Circuit boards stick out through the left side of a drone's body, as seen from ahead, and need a cover against grass and knocks. It comes off whenever a board is changed, so that should be quick.

Sizes are from the floor under the rotor centre: distance out to the left, y aft, z up. The body plate's outer face is 13 out; it is 3 thick. Its window begins at y -21 near the bottom. One M3 nut waits in the plate at y 30.5, z 31. The widest board reaches 22 out, from y -23 to 23, z 41.5 to 49.5. Under it a video unit has a corner 20.5 out at y 3, z 14.5 to 27.5. The hub is above z 56, but two of its screws end at z 53.5, 22 out at y -5 and 5. A landing bar is below z 11.5, with a screw head up to z 13.15, 23.6 out at y 1. Motor wires leave at the top, the front ones near the board's front corner. The boards run hot and need air from ahead. 150 a year.

Quick removal asks for one screw. A hook catches behind the window's front edge at z 16 to 21, and a single M3 screw holds the rear, with 3 mm of print under its head. The sloping stern alone would cut away the lower rear quarter of the head's seat, down to 1.8 mm of print, so the boss is built out through it to a full round, 10 mm across and 3 mm thick.

The shell is PETG, printed upside down on its open top, with walls of 1.4 mm, or 1.0 mm in a recessed panel. Its flat facets reach 24.5 out, which leaves about 1 mm beside the widest board. Lower down, the shell clears the video unit's corner by 0.3 mm. It stands from z 13.3 to 53, clear of bar and hub.

The 3 mm gap under the hub, 0.5 mm at its two screws, lets the motor wires out. A port in the side lets out the board's front corner and the front wires. The port is open through the top edge at z 53, because even a strip 2.5 mm high above it would hold the cover on until the front wires were unsoldered. The hook must also slide 1.2 mm aft to come free. A front edge at y -24 would meet the board's corner after 1.0 mm, so the port begins at y -25, which allows 2.0 mm. The prow beside it stands free above z 40.5, so it takes a knock less well there, and its small foot on the printer's bed needs a brim. Air enters through a slot of 13 x 1.5 mm in the prow and a vent in the side, and the bottom is open too.

A mould would never pay at 150 a year, and a printer makes the hook's undercut with a little support.

The part in CadQuery (millimetres):

```python
"""Shroud left, as seen from ahead: the right one mirrored, so that outward is -x."""

import cadquery as cq

PRINTED_CLEAR = 3.4
HEAD_ROOM = 6.2  # round an ISO 7380 M3 head
PLAY = 0.3  # beside a sheet, whose thickness strays by 0.2, and beside a print
PLATE_T = 3
DECK_Z = 56
BODY_IN = 10  # the side plates stand 20 apart
BODY_OUT = BODY_IN + PLATE_T
CLAD_T = 3  # print under a screw's head
ESC = (44, 46, 8)
STACK_POST_L = 6
STACK_WASHER = (7, 0.5)  # ISO 7089 M3
STACK_TOP = DECK_Z - STACK_POST_L - STACK_WASHER[1]
BAY_AIR = 1
BAY_Y = ESC[1] / 2 + BAY_AIR
ESC_FLOOR = STACK_TOP - ESC[2] - BAY_AIR
SILL_FRONT = -21
SHROUD_WALL, SHROUD_X, SHROUD_TOP, SHROUD_BOTTOM, HOOD_Z = 1.4, 24.5, 53, 13.3, 19.5
PROW = [(BODY_OUT, -32.5, 43), (BODY_OUT, -24, 13), (19.5, -29, 43)]
STEM = [(BODY_OUT, -31.8, 43), (BODY_OUT, -23.3, 13), (20, -31.8, 43)]  # blunts the prow's edge
CROWN = [(19.6, -28, 42), (18.6, -28, 22), (SHROUD_X, 1, 42)]
FLANK = [(SHROUD_X, 0, 42), (SHROUD_X, 0, 22), (SHROUD_X, 20, 42)]
STERN = [(SHROUD_X, 27, 42), (SHROUD_X, 27, 22), (BODY_OUT, 41, 42)]
HOOD = [PROW, STEM, CROWN, FLANK, STERN,
        [(BODY_OUT, -32.5, 44), (19.5, -29, 44), (BODY_OUT, -28, 53)],
        [(BODY_OUT, -31.8, 44), (20, -31.8, 44), (BODY_OUT, -27.3, 53)],
        [(SHROUD_X, 28, 42), (SHROUD_X, 17, 22), (BODY_OUT, 42, 42)],
        [(20, 35, 42), (20, 35, 22), (BODY_OUT, 35, 42)],
        [(20.3, -18, 23), (17.3, -18, HOOD_Z), (SHROUD_X, 10, 22.5)]]
CHEEK = [FLANK, [(21, -16, 42), (21, -16, 22), (SHROUD_X, -10, 42)], [(SHROUD_X, 0, 40), (21, 0, 37), (SHROUD_X, 10, 40)],
         [(BODY_OUT, -18, 42), (BODY_OUT, -18, 22), (20, -18, 42)], [(20, 10, 42), (20, 10, 22), (BODY_OUT, 10, 42)]]  # swells over the speed controller
SKIRT = [PROW, STEM, [(15, -21, 20), (15, -21, 12), (23.5, 7, 20)], [(23.5, 7, 20), (23.5, 7, 12), (BODY_OUT, 20, 20)]]
VENT = [(-10.5, 26, 1), (-4.5, 26, 1), (-4.5, 32.5, 2), (-8.5, 36, 1), (-10.5, 36, 1)]
INLET_AT, INLET = (16.8, 35), (13, 1.5)  # in the prow, at (x, z)
WIRE_PORT = [(-BAY_Y - 1, ESC_FLOOR, 1), (-10.5, ESC_FLOOR, 1), (-10.5, DECK_Z, 1), (-BAY_Y - 1, DECK_Z, 1)]  # for the speed controller's front corner and the front motor's wires; open above, to come off past the wires, and 1 longer in front, to let the hook slide free
PANEL, PANEL_DEPTH = [(-21.5, 24, 1), (-3, 24, 1), (-3, 33, 2), (-9, 37.5, 2), (-21.5, 39, 1)], 0.4
RIBS, RIB_W = [-18.5, -13], 1.2  # upright in the panel
SHROUD_SCREW, BOSS_D = (30.5, 31), 10  # into a press nut of its own
HOOK_Z, HOOK_H, HOOK_T, HOOK_REACH = 16, 5, 1.6, 1.5  # catches behind the board window's front edge
SHROUD_BLOCK = (20, 100)  # the block that the facets are cut from


def outline(plane, corners, depth):
    """A prism on a plane parallel to YZ, from corners (y, z, radius)."""
    prism = cq.Workplane(plane).polyline([c[:2] for c in corners]).close().extrude(depth)
    for y, z, radius in corners:
        corner = cq.selectors.NearestToPointSelector((plane.origin.x + depth / 2, y, z))
        prism = prism.edges("|X").edges(corner).fillet(radius)
    return prism


def faceted(facets, z0, z1, inset=0.0):
    """What lies outside the side plate, between two heights, and by inset behind all the facets."""
    block = cq.Workplane(origin=(BODY_OUT, 0, z0)).box(*SHROUD_BLOCK, z1 - z0, centered=(False, True, False))
    size = 4 * SHROUD_BLOCK[1]
    for a, b, c in facets:
        normal = (cq.Vector(b) - cq.Vector(a)).cross(cq.Vector(c) - cq.Vector(a))
        outside = cq.Workplane(cq.Plane(a, normal=normal)).workplane(offset=-inset).rect(size, size).extrude(size / 2)
        block = block.cut(outside)
    return block


def make_shroud_right():
    """Open above for the motor wires, and below for the air."""
    hood = lambda inset: faceted(HOOD, SHROUD_BOTTOM, SHROUD_TOP, inset)
    cheek = lambda inset: faceted(CHEEK, SHROUD_BOTTOM, SHROUD_TOP, inset)
    skirt = lambda inset: faceted(SKIRT, SHROUD_BOTTOM, HOOD_Z + 5, inset)
    side, through = cq.Plane.named("YZ", origin=(BODY_OUT, 0, 0)), SHROUD_BLOCK[0]
    neck, lip = SILL_FRONT + PLAY, BODY_IN - PLAY
    bosses = (
        cq.Workplane(side)
        .moveTo(*SHROUD_SCREW).circle(BOSS_D / 2)
        .moveTo(neck + HOOK_T - BOSS_D / 2, HOOK_Z + HOOK_H / 2).rect(BOSS_D, HOOK_H)
        .extrude(through)
    )
    ribs = (
        cq.Workplane(side)
        .pushPoints([(y, SHROUD_TOP / 2) for y in RIBS])
        .rect(RIB_W, SHROUD_TOP)
        .extrude(through)
    )
    panel = outline(side, PANEL, through).cut(ribs).cut(hood(PANEL_DEPTH))
    room = hood(SHROUD_WALL).union(cheek(SHROUD_WALL)).union(skirt(SHROUD_WALL)).cut(bosses)
    # a full seat for the screw's head, where the stern slopes away
    seat = cq.Workplane(side).moveTo(*SHROUD_SCREW).circle(BOSS_D / 2).extrude(CLAD_T)
    inlet = (
        cq.Workplane("XZ", origin=(0, SILL_FRONT, 0))
        .pushPoints([INLET_AT])
        .slot2D(*INLET, 90)
        .extrude(through)
    )
    hook = (
        cq.Workplane("XY", origin=(0, 0, HOOK_Z))
        .polyline([(BODY_OUT, neck), (BODY_OUT, neck + HOOK_T), (lip - HOOK_T, neck + HOOK_T), (lip - HOOK_T, neck - HOOK_REACH),
                   (lip - PLAY, neck - HOOK_REACH), (lip, neck - HOOK_REACH + PLAY), (lip, neck)])
        .close()
        .extrude(HOOK_H)
    )
    return (
        hood(0)
        .cut(panel)
        .union(cheek(0))
        .union(skirt(0))
        .union(seat)
        .cut(room)
        .cut(outline(side, VENT, through))
        .cut(outline(side, WIRE_PORT, through))
        .cut(inlet)
        .copyWorkplane(cq.Workplane("YZ", origin=(BODY_OUT + through, 0, 0)))
        .pushPoints([SHROUD_SCREW])
        .cboreHole(PRINTED_CLEAR, HEAD_ROOM, through - CLAD_T)
        .union(hook)
    )


right = make_shroud_right()

result = right.mirror("YZ")
```
